A robot arm shows its state by a glowing line just behind the tool flange. The same gap has to be closed against milk and cleaning water, as a circuit board with the lights lies inside.

- The gap is 5 mm wide, between two flat metal faces 74 mm across.
- A collar 59.96 mm in diameter passes through the middle. It has four windows, each 20 mm wide, that let the light out.
- Four M3 screws through the collar pull the two metal parts together until they meet.
- The light should look even from all sides.
- Nothing may stand out beyond the 74 mm outline.
- No tool load passes through this part.
- 600 a year.

One piece can be both lamp cover and gasket if it is translucent and soft. Silicone is both, and a ring of this shape comes from a simple compression mould.

The bore is 60 mm, to slip over the collar. The outside is 72.4 mm, so the ring lies 0.8 mm inside the metal outline and leaves room to bulge when squeezed.

The body is 5 mm wide, like the gap. A bead 0.5 mm high runs round each face, so the free width there is 6 mm. When the metal parts meet, the beads are pressed in by 1 mm in all, or 17%, and seal both faces. As only the beads are squeezed hard, four small screws can close the joint.

The ring needs that room. Silicone gives way but hardly shrinks: the two beads hold 1.7 mm² of section, and the gaps to the outline and to the collar take 4.1 mm². Between the windows the collar blocks the way inward. Its gap takes 0.1 mm², and the other 1.6 mm² bulges outward over the 5 mm width: 0.3 mm on average and less than 0.5 mm at the middle, so the ring stays inside the 74 mm outline. With an outside of 73.4 mm and beads to match, 2.2 mm² would have only 1.6 mm² to go to, and the ring would stand out nearly 0.3 mm beyond the outline.

Between bore and outside there is 6.2 mm of silicone. It scatters the light from the four windows on its way out. How even the line looks is still to be tested.

CAD program (build123d, mm):

```python
"""Light ring."""

from dataclasses import dataclass
from build123d import *

SEAM = 0.5  # running gap between two links
SPIGOT_PLAY = 0.1  # taken off the diameter of a spigot that countersunk radial screws centre
GROOVE_DEPTH = 1.1
FLANGE_T = 3  # of bearing shield and motor case
BEARING_W, BEARING_LIP = 7, 1
BRAKE_T, BRAKE_SPIGOT, BRAKE_HUB = 12, 0.8, 3  # spigot and hub clamp the rear bearing's two rings
TUBE_AT = -6.5
TUBE_BEARING_W = 4
RING_PITCH, RING_TOP, RING_LIP = 0.5, 6.5, 1
TUBE_BEARING_AT = -3.5
OUTPUT_RING_AT = 0.7
RING_PILOT_L = 2
SPACER_L, PILLAR_L = 8, 20
BOARD_T = 1.6
CAP_H = 9
CAP_GAP = 0.3  # a cap stands on its three pillars, clear of the rim
ORING_CORD = 1.5


@dataclass(frozen=True)
class Size:
    """One of the three joint sizes. Stations ending in _at are measured from the output face toward the cap."""

    name: str
    r: float  # barrel
    wall: float
    face: float  # centre to the output face
    back: float  # centre to the top of the cap
    branch: float  # centre to the end of the branch
    gear: int  # catalogue size of the strain wave unit; this and all below
    gear_d: float
    cup_d: float
    spline_w: float
    roller_w: float
    brim_t: float
    output_circle: float
    screws: int  # in each ring
    gear_screw: int
    stator_l: float
    rotor_d: float
    series: str  # shaft bearings, inner seal and encoder rings come in two sizes
    journal: float
    brake: str
    brake_d: float

    neck_r = property(lambda s: s.r - 0.5)
    groove_r = property(lambda s: s.neck_r - GROOVE_DEPTH)
    socket_r = property(lambda s: s.r - 6)
    spigot_r = property(lambda s: s.socket_r - SPIGOT_PLAY / 2)
    rebate_r = property(lambda s: s.socket_r - 1.5)
    throat_r = property(lambda s: s.socket_r - 2)
    front = property(lambda s: SEAM - s.face)
    rim = property(lambda s: s.back - CAP_H - CAP_GAP)
    lip_seat_r = property(lambda s: s.r - 3)
    oring_seat_r = property(lambda s: s.r - 2)
    oring_bore = property(lambda s: 2 * (s.oring_seat_r - ORING_CORD))
    gear_circle = property(lambda s: s.gear_d - 6)
    spline_d = property(lambda s: s.gear_d - 20)
    stator_d = property(lambda s: s.gear_d - 20)
    case_d = property(lambda s: s.gear_d - 14)
    ledge_d = property(lambda s: s.gear_d - 12)
    bearing_d = property(lambda s: s.journal + 12)
    rotor_seat = property(lambda s: s.journal + 3)
    shaft_end = property(lambda s: s.journal - 0.5)
    shaft_flats = property(lambda s: s.journal - 2)
    ring_pilot = property(lambda s: s.shaft_flats + 1)
    shaft_bore = property(lambda s: s.tube_d + 1)
    tube_d = property(lambda s: s.journal - 5)
    tube_bore = property(lambda s: s.tube_d - 3)
    tube_thread = property(lambda s: s.tube_d - RING_PITCH)
    nose_d = property(lambda s: s.shaft_flats - 0.1)
    seal_d = property(lambda s: s.gear_d + 1)
    inner_seal_d = property(lambda s: s.shaft_flats + 6)
    shaft_bearing = property(lambda s: (s.journal, s.bearing_d, BEARING_W))
    tube_bearing = property(lambda s: (s.tube_d, 27 if s.series == "Large" else 21, TUBE_BEARING_W))  # 6704 and 6702
    brake_circle = property(lambda s: s.brake_d - 8)
    lead_x = property(lambda s: s.stator_d / 2 - 3)
    roller_at = property(lambda s: s.spline_w + 1)
    brim_at = property(lambda s: s.roller_at + s.roller_w)
    shield_at = property(lambda s: s.brim_at + s.brim_t)
    case_at = property(lambda s: s.shield_at + FLANGE_T)
    ledge_at = property(lambda s: s.case_at + FLANGE_T)
    front_bearing_at = property(lambda s: s.shield_at + BEARING_LIP)
    stator_at = property(lambda s: s.front_bearing_at + BEARING_W + 1)
    rear_bearing_at = property(lambda s: s.stator_at + s.stator_l + 0.7 + BEARING_LIP)
    brake_at = property(lambda s: s.rear_bearing_at + BEARING_W + BRAKE_SPIGOT)
    spacer_at = property(lambda s: s.brake_at + BRAKE_T)
    flats_at = property(lambda s: s.brake_at - BRAKE_SPIGOT - 0.2)
    pilot_at = property(lambda s: s.brake_at + BRAKE_HUB - 0.3)
    thread_at = property(lambda s: s.brake_at + BRAKE_HUB + RING_PILOT_L)
    shaft_end_at = property(lambda s: s.spacer_at + TUBE_BEARING_AT - 0.3)
    tube_thread_at = property(lambda s: s.spacer_at + OUTPUT_RING_AT + RING_PILOT_L)
    tube_end_at = property(lambda s: s.spacer_at + RING_TOP - RING_LIP)
    board_at = property(lambda s: s.spacer_at + SPACER_L)
    pillar_at = property(lambda s: s.board_at + BOARD_T)
    boss_l = property(lambda s: s.face + s.back - s.pillar_at - PILLAR_L)
    tube_l = property(lambda s: s.tube_end_at - TUBE_AT)


WRIST = Size("Wrist", r=37.5, wall=4, face=48, back=62, branch=58, gear=14, gear_d=70, cup_d=36, spline_w=7,
             roller_w=14, brim_t=2.5, output_circle=44, screws=6, gear_screw=30, stator_l=18, rotor_d=32,
             series="Small", journal=20, brake="Small brake", brake_d=54)
LIGHT_W = 5
LIGHT_BEAD = 0.5  # on each face of the light ring, which is also the flange's seal
TOOL_PILOT_D = 60


def outline(corners, plane=Plane.XZ):
    """A closed sketch through (u, v) corners. A third number rounds that corner, or chamfers it if negative."""
    with BuildSketch() as sketch:
        Polygon(*[corner[:2] for corner in corners], align=None)
        for u, v, size in (corner for corner in corners if len(corner) == 3):
            vertex = sketch.vertices().sort_by_distance((u, v, 0))[0]
            if size > 0:
                fillet(vertex, size)
            elif size < 0:
                chamfer(vertex, -size)
    return plane * sketch.sketch


bore_r, r = TOOL_PILOT_D / 2, WRIST.neck_r - 0.8  # room to bulge when the beads are squeezed
side = [(bore_r, 0), (bore_r + 2, 0), (bore_r + 2.5, LIGHT_BEAD), (r - 2.5, LIGHT_BEAD), (r - 2, 0), (r, 0)]
with BuildPart() as part:
    revolve(outline([(u, -v) for u, v in side] + [(u, LIGHT_W + v) for u, v in side[::-1]]), Axis.Z)

result = part.part
```
